When a spraying drone is folded for the van, each outer arm swings back about an upright pin and must snap into a holder, by hand and without tools, and stay there on rough roads. The holder grips a 68 mm round aluminium sleeve, 125 mm from the pin; the arm weighs about 7 kg with its centre of mass some 0.5 m from the pin, so 1 g sideways pulls with roughly 275 N. It is mounted on a flat pad square to the sleeve's axis, with two M5 threads 62 mm from that axis and 13 mm to either side of the middle, on the side away from the mouth, and 22 mm of plain sleeve is free in front of the pad; 4,000 a year, outdoors.

The holder has to give way by hand and then hold about 275 N, without marking the sleeve. A steel spring clip would scratch, and glass-filled nylon would crack at this stretch. I take hard TPU, 72 Shore D, injection moulded.

The horns reach 38° past the sleeve's widest line on each side, which leaves a mouth about 54 mm wide for a 68 mm sleeve. Each horn therefore spreads 7 mm as the arm goes in. Flared lips lead it there. The pull-out force is an estimate and has to be tested.

The clip is 20 mm thick, within the free length of sleeve. Solid, it would cool slowly and sink, so pockets leave ribs and a 4 mm floor on the pad. The M5 heads sit on that floor, down in the pockets, where the arm can't touch them. All pockets open to one side, so the mould needs no slides.

The part in build123d (millimetres):

```python
"""Stowage clip. Hard TPU. Its horns spread 7 mm each over the sleeve of the folded outer arm, and are meant to hold it against 1 g, which a test has to show."""

from build123d import *

UP = (0, 0, 1)
SIDES = (1, -1)
MOULD_DRAFT = 1
SLEEVE_D = 68
CLIP_T = 20
CLIP_R = 49
CLIP_WALL = 3
CLIP_WRAP = 38
CLIP_SCREW = (-62, 13)
WING_HALF = 24


def both(half):
    """An outline from its half at +y."""
    return [*half, *((x, -y) for x, y in reversed(half))]


def outline(points, radius=0):
    anticlockwise = sum(a[0] * b[1] - a[1] * b[0] for a, b in zip(points, [*points[1:], points[0]])) > 0
    with BuildSketch() as flat:
        Polygon(*(points if anticlockwise else points[::-1]), align=None)
        if radius:
            fillet(flat.vertices(), radius)
    return flat.sketch


def rod(d, at, along, length, end_d=None):
    """A cylinder, or with end_d a cone."""
    plane = Plane(Vector(at), z_dir=Vector(along))
    return Solid.make_cone(d / 2, end_d / 2, length, plane) if end_d is not None else Solid.make_cylinder(d / 2, length, plane)


def prism(sketch, start, end, taper=0, edge=0, plane=Plane.XY):
    """The sketch drawn from start to end over the plane, narrowing by the taper, its far edge rounded."""
    way = Axis(plane.offset(start).origin, plane.z_dir * (end - start))
    with BuildPart() as body:
        extrude(plane.offset(start) * sketch, abs(end - start), dir=way.direction)
        if taper:
            draft(body.faces().sort_by(way)[1:-1], Plane(way.position, z_dir=way.direction), taper)
        if edge:
            fillet(body.faces().sort_by(way)[-1].edges(), edge)
    return body.part


def clip_plan():
    lip = Vector(0, SLEEVE_D / 2).rotate(Axis.Z, -CLIP_WRAP)
    with BuildSketch() as plan:
        add(outline(both([(32, 26), (32, 41), (22, CLIP_R), (-18, CLIP_R), (-44, 35), (-76, WING_HALF + 2)]), 2))
        Circle(SLEEVE_D / 2, mode=Mode.SUBTRACT)
        add(outline(both([(38, 40), (lip.X, lip.Y), (0, 10)])), mode=Mode.SUBTRACT)  # mouth with its lead-in
    return plan.sketch


pockets = [[(-73, 1.5), (-52, 1.5), (-52, 29), (-73, 23)], [(-49.5, 1.5), (-38, 1.5), (-35.5, 13), (-30.5, 22), (-42, 32), (-49.5, 29.5)],
           [(-28.5, 24.5), (-21, 31.5), (-12, 35.5), (-16, 45.5), (-39, 33.5)], [(-9.5, 36), (4, 37), (14, 34.5), (21, 31), (28.5, 36.5), (28.5, 39.5), (20.5, 46), (-13, 46)]]
with BuildPart() as clip:
    add(prism(clip_plan(), 0, CLIP_T, MOULD_DRAFT))
    for plan in pockets:
        add([prism(outline([(x, s * y) for x, y in plan]), CLIP_T, CLIP_WALL + 1, MOULD_DRAFT) for s in SIDES], mode=Mode.SUBTRACT)
    add([rod(5.5, (CLIP_SCREW[0], s * CLIP_SCREW[1], 0), UP, CLIP_T) for s in SIDES], mode=Mode.SUBTRACT)

result = clip.part
```
